A wafer pod's door stands on two arms that slide 50 mm on rails below it; 300 right arms are needed a year, for clean air. Measured from the centre of its guide block (32 mm high, 58.8 mm long, M3 threads 25 × 25 mm apart, mounting face 39 mm right of the door's centre line and turned towards it), the door's flat back lies 18 mm to the rear, with its lower edge 174 mm up and solid metal for 89 mm above that, while a tie plate from the piston rod and a sheet cover join the arm from behind, where 55 mm is free. In front, the door's flange hangs 16 mm below that lower edge, its rear face level with the guide block's centre. Shutting force acts 325 mm up and the cylinder 56 mm down, which turns each arm by 30 N m, or 36 N m the other way if the lid sticks, so the arm's lean must be adjustable until the door shuts flat.

The load bends the arm fore and aft, so the shank is 29 mm deep that way and only 12 mm wide. The top is stepped: the door stands on the shank and is screwed to a 12 mm tongue behind it, which sinks an M5 head by 5.5 mm and keeps 6.5 mm under it.

The foot does the adjusting. A rest 12 mm long bears on the guide block's upper edge, and a rib below holds two M5 set screws 36 mm apart. Turning one in and the other out leans the arm about the rest, and then they lock each other.

If friction gave no help, one set screw would push against the far end of the rest's flat, which its 2 mm corner radii leave 22 mm away: 36 / 0.022 = 1,640 N, which an M5 thread 7.5 mm long bears.

Milled 6061-T6 keeps the moving weight low and needs no tooling at 300 a year.

The model, in build123d:

```python
"""Right door arm. X runs to the right from the door's centre line, Y to the rear and Z up; the guide block's centre is at Y 70, Z 90."""

import math
from typing import NamedTuple
from build123d import *

RIGHT = (1, 0, 0)
FRONT = (0, -1, 0)
UP = (0, 0, 1)
DOWN = (0, 0, -1)
ORIGIN, SIDES, CUT = (0, 0, 0), (-1, 1), Mode.SUBTRACT
POD_DOOR_Z = 166.5
RETRACT_STROKE = 50
LOAD_Z = 1002.5
DOOR_Z = LOAD_Z + POD_DOOR_Z
SEAL_Y = 5
SHEET_T = 1.5
GUIDE_15 = dict(w=15, h=10, pitch=40, block_w=32, block_l=58.8, top=16, under=4, holes=(25, 25))
LIFT_RAIL_Z = 479
LIFT_RAIL_L = 550
CARRIAGE_Z = LIFT_RAIL_Z + LIFT_RAIL_L / 2
CHEEK_X = 55
RETRACT_RAIL_Z = 90
RETRACT_BLOCK_Y = 70
ARM_T, ARM_BACK, ARM_DEPTH, ARM_FOOT_L, ARM_FOOT_H = 12, 100, 29, 58, 48
ARM_REST_L, ARM_REST_PROUD, ARM_RIB_T, ARM_RIB_PROUD, TILT_SCREW_X, TILT_SCREW_PITCH, TILT_SCREW_L = 12, 5, 7.5, 9, 43, 36, 8
TIE_T = 5
ARM_X = CHEEK_X - GUIDE_15["top"] - ARM_T / 2
DOOR_T = 33
BACK_H = 302
ARM_TOP = -70
THREAD_PITCH = {2: 0.4, 3: 0.5, 4: 0.7, 5: 0.8, 6: 1, 8: 1.25}
CLEARANCE = {2: 2.4, 3: 3.4, 4: 4.5, 5: 5.5, 6: 6.6, 8: 9}
COUNTERBORE = {2: 4.2, 3: 6, 4: 8, 5: 9.5, 6: 11, 8: 14}
COUNTERSINK = 2.24  # ISO 10642: the head across, in diameters


class Screws(NamedTuple):
    """A pattern of like screws: where their heads bear, the way they point, the length that they pass freely, and how deep the heads are sunk."""
    kind: str
    d: float
    length: float
    seats: list
    way: tuple
    grip: float
    sunk: float = 0

    def at(self, *places):
        """The pattern at each of these places, which are all turned alike."""
        way = (places[0] * Pos(self.way)).position - places[0].position
        return self._replace(seats=[tuple((p * Pos(s)).position) for p in places for s in self.seats], way=tuple(way))

    def seen_from(self, place):
        return self.at(place.inverse())

    def mouths(self):
        return [Vector(s) + Vector(self.way) * self.grip for s in self.seats]


def facing(at, way, across=None):
    """A place at a point, its z along way."""
    return Plane(origin=at, x_dir=across, z_dir=way).location


def block_screws(guide, kind, length, grip, sunk=0):
    across, along = guide["holes"]
    return Screws(kind, 3, length, [(sx * across / 2, sy * along / 2, guide["top"] + grip) for sx in SIDES for sy in SIDES], DOWN, grip, sunk)


RETRACT_BLOCK_AT = {s: facing((s * CHEEK_X, RETRACT_BLOCK_Y, RETRACT_RAIL_Z), (-s, 0, 0), UP) for s in SIDES}
DOOR_AT = Pos(0, SEAL_Y + RETRACT_STROKE, DOOR_Z - CARRIAGE_Z)
SHIELD_SCREWS = Screws("Button", 3, 6, [(x, SHEET_T, 365) for x in (-56, 2)], FRONT, SHEET_T)
ARM_COVER_SCREWS = SHIELD_SCREWS._replace(seats=[(s * ARM_X, ARM_BACK + SHEET_T, z) for s in SIDES for z in (145, 305)])
ARM_FOOT_SCREWS = block_screws(GUIDE_15, "Cap", 12, 8.5, 3.5)
TIE_SCREWS = Screws("Button", 4, 12, [(s * ARM_X, ARM_BACK + TIE_T, RETRACT_RAIL_Z + z) for s in SIDES for z in (0, 26)], FRONT, TIE_T)
DOOR_SCREWS = Screws("Cap", 5, 16, [(s * ARM_X, DOOR_T + 6.5, z) for s in SIDES for z in (-135, -92)], FRONT, 6.5, 5.5)
DOOR_TILT_SCREWS = {s: Screws("Set", 5, TILT_SCREW_L, [(s * TILT_SCREW_X, RETRACT_BLOCK_Y + sy * TILT_SCREW_PITCH / 2, RETRACT_RAIL_Z - GUIDE_15["block_w"] / 2 - TILT_SCREW_L)
                                                       for sy in SIDES], UP, 0) for s in SIDES}


def block(x, y, z, mode=Mode.ADD):
    """A box between two values of each coordinate."""
    with Locations((sum(x) / 2, sum(y) / 2, sum(z) / 2)):
        Box(abs(x[1] - x[0]), abs(y[1] - y[0]), abs(z[1] - z[0]), mode=mode)


def rounds(d, length, points=(ORIGIN,), way=UP, mode=Mode.ADD):
    with Locations(*[facing(p, way) for p in points]):
        Cylinder(d / 2, length, align=(Align.CENTER, Align.CENTER, Align.MIN), mode=mode)


def drill(d, depth, points=(ORIGIN,), way=UP):
    rounds(d, depth, points, way, CUT)


def countersink(d, depth, points, way):
    with Locations(*[facing(p, way) for p in points]):
        Cone(d / 2 + depth, d / 2, depth, align=(Align.CENTER, Align.CENTER, Align.MIN), mode=CUT)


def outline(*corners):
    """A sketch through corners (u, v) or (u, v, radius)."""
    with BuildSketch() as sketch:
        with BuildLine():
            Polyline(*[c[:2] for c in corners], close=True)
        make_face()
        for u, v, radius in (c for c in corners if len(c) == 3):
            fillet(sketch.vertices().sort_by_distance((u, v, 0))[0], radius)
    return sketch.sketch


def panel(w, h, r, *centres):
    """A sketch of round-cornered rectangles."""
    with BuildSketch() as sketch:
        with Locations(*centres or [(0, 0)]):
            RectangleRounded(w, h, r)
    return sketch.sketch


def along_x(sketch, x0, x1, mode=Mode.ADD):
    """Extrudes a sketch in (y, z)."""
    extrude(Plane.YZ.offset(min(x0, x1)) * sketch, abs(x1 - x0), dir=RIGHT, mode=mode)


def clear(screws):
    """Clearance holes, with their counterbores or countersinks."""
    drill(CLEARANCE[screws.d], screws.grip, screws.seats, screws.way)
    if screws.sunk:
        drill(COUNTERBORE[screws.d], screws.sunk, screws.seats, -Vector(screws.way))
    if screws.kind == "Countersunk":
        countersink(screws.d, (COUNTERSINK - 1) * screws.d / 2, screws.seats, screws.way)


def thread_depth(screws):
    return math.ceil(2 * (screws.length - screws.grip + 1.5 * THREAD_PITCH[screws.d])) / 2


def tap(screws, through=0):
    """Tapped holes: through a wall of that thickness, or blind with the drill's run-out below the thread."""
    drill(screws.d, through or thread_depth(screws), screws.mouths(), screws.way)
    if not through:
        pitch = THREAD_PITCH[screws.d]
        drill(screws.d - pitch, thread_depth(screws) + 1.5 * pitch, screws.mouths(), screws.way)


s = 1

_, door_y, door_z = DOOR_AT.position
toe, shank, lap = ARM_BACK - ARM_FOOT_L, ARM_BACK - ARM_DEPTH, door_y + DOOR_T
sole, shoulder, top = RETRACT_RAIL_Z - ARM_FOOT_H / 2, door_z - BACK_H / 2, door_z + ARM_TOP
faces = (s * ARM_X - ARM_T / 2, s * ARM_X + ARM_T / 2)
seat, rest = s * (ARM_X + ARM_T / 2), (ARM_FOOT_H - GUIDE_15["block_w"]) / 2
with BuildPart() as part:
    along_x(outline((toe, sole, 3), (ARM_BACK, sole, 3), (ARM_BACK, top, 3), (shank, top), (shank, sole + ARM_FOOT_H, 12), (toe, sole + ARM_FOOT_H, 3)), *faces)
    block(faces, (shank, lap), (shoulder, top), CUT)  # the door sits on this step
    along_x(panel(ARM_REST_L, rest, 2, (RETRACT_BLOCK_Y, sole + ARM_FOOT_H - rest / 2)), seat, seat + s * ARM_REST_PROUD)
    along_x(outline((toe, sole, 3), (ARM_BACK, sole, 3), (ARM_BACK, sole + ARM_RIB_T), (toe, sole + ARM_RIB_T)), seat, seat + s * ARM_RIB_PROUD)
    clear(ARM_FOOT_SCREWS.at(RETRACT_BLOCK_AT[s]))
    clear(DOOR_SCREWS.at(DOOR_AT))
    tap(DOOR_TILT_SCREWS[s], ARM_RIB_T)
    tap(TIE_SCREWS)
    tap(ARM_COVER_SCREWS)

result = part.part
```
